A stereo camera of 140 g looks ahead from a robot's pan and tilt head, and this bracket joins it to the tilt servo. The datum is where the pan and tilt axes cross; left and right are as seen from the front. The servo's horn, 20.5 mm across, faces left with its face 19 mm left of the datum, and has four M2 threads on a 16 mm circle. The camera's back lies 28 mm ahead, with two M4 threads 4.5 mm left and 90.5 mm right of the datum. Its front lies 54 mm ahead, and its left end 24 mm left. The camera tilts 45° up and 30° down, and everything must then clear a fixed frame whose upper front corner lies 21.4 mm from the tilt axis. The frame pans with the head but doesn't tilt, and its front edge runs straight down from that corner, 14 mm ahead of the axis. The robot's hood stands 44 mm to the left; the head pans 20° toward it and 90° away. It is used outdoors, and 40 are needed a year.

One mounting face looks left and the other ahead, so a single square bend joins them. The bracket is an L in 3 mm 5052 sheet, laser cut and folded once, with a 3 mm inner radius that this alloy takes without cracking.

The strip is 26 mm wide and stands on edge under the camera's weight, which is its stiff direction and keeps the picture steady. The long leg is 120.5 mm and ends 8 mm past the outer camera screw. The short leg is 41 mm and covers the horn.

The long leg's inner face lies 25 mm ahead of the tilt axis. The fixed frame's corner reaches 21.4 mm, so the face passes it with at least 3.6 mm to spare. The tightest place is lower down: at 30° down the leg's lower inner edge lies 25 cos 30° - 13 sin 30° = 15.2 mm ahead of the axis, and only 1.2 mm remain to the frame's front edge. They touch at 33°, so the servo's travel must be set to end at 30°. On the left the bracket ends 22 mm from the pan axis as it looks ahead, half the way to the hood. Panned 20° toward the hood and held level, its bend reaches 28.6 mm, and 15.4 mm remain. The camera comes nearer: its front left edge reaches 24 cos 20° + 54 sin 20° = 41.0 mm, and only 3 mm remain. It touches the hood at 24°, so the pan servo's travel must be set to end at 20°.

The model, in CadQuery:

```python
"""Camera bracket."""

import cadquery as cq

CLEAR = {2: 2.4, 2.5: 2.9, 3: 3.4, 4: 4.5, 5: 5.5, 6: 6.6, 10: 11}
SERVO = (46.5, 28.5, 34)
HORN = (20.5, 2)
HORN_PCD = 16
CAMERA_X = 43
CAMERA_BACK = 28
CAMERA_HOLES = 95
BRACKET_T = 3


def make_camera_bracket():
    """The origin is where the pan and tilt axes meet."""
    t, ear = BRACKET_T, -SERVO[2] / 2 - HORN[1]
    end = CAMERA_X + CAMERA_HOLES / 2 + 8
    bracket = (
        cq.Workplane("XY")
        .polyline([
            (ear - t, 13),
            (ear - t, -CAMERA_BACK),
            (end, -CAMERA_BACK),
            (end, t - CAMERA_BACK),
            (ear, t - CAMERA_BACK),
            (ear, 13),
        ])
        .close()
        .extrude(26 / 2, both=True)
        .edges(cq.selectors.NearestToPointSelector((ear - t, -CAMERA_BACK, 0)))
        .fillet(2 * t)
        .edges(cq.selectors.NearestToPointSelector((ear, t - CAMERA_BACK, 0)))
        .fillet(t)
    )
    horn_screws = (
        cq.Workplane("YZ", origin=(ear, 0, 0))
        .polarArray(HORN_PCD / 2, 45, 360, 4)
        .circle(CLEAR[2] / 2)
        .extrude(-t)
    )
    camera_screws = (
        cq.Workplane("XZ", origin=(CAMERA_X, t - CAMERA_BACK, 0))
        .rarray(CAMERA_HOLES, 1, 2, 1)
        .circle(CLEAR[4] / 2)
        .extrude(t)
    )
    return bracket.cut(horn_screws).cut(camera_screws)


result = make_camera_bracket()
```
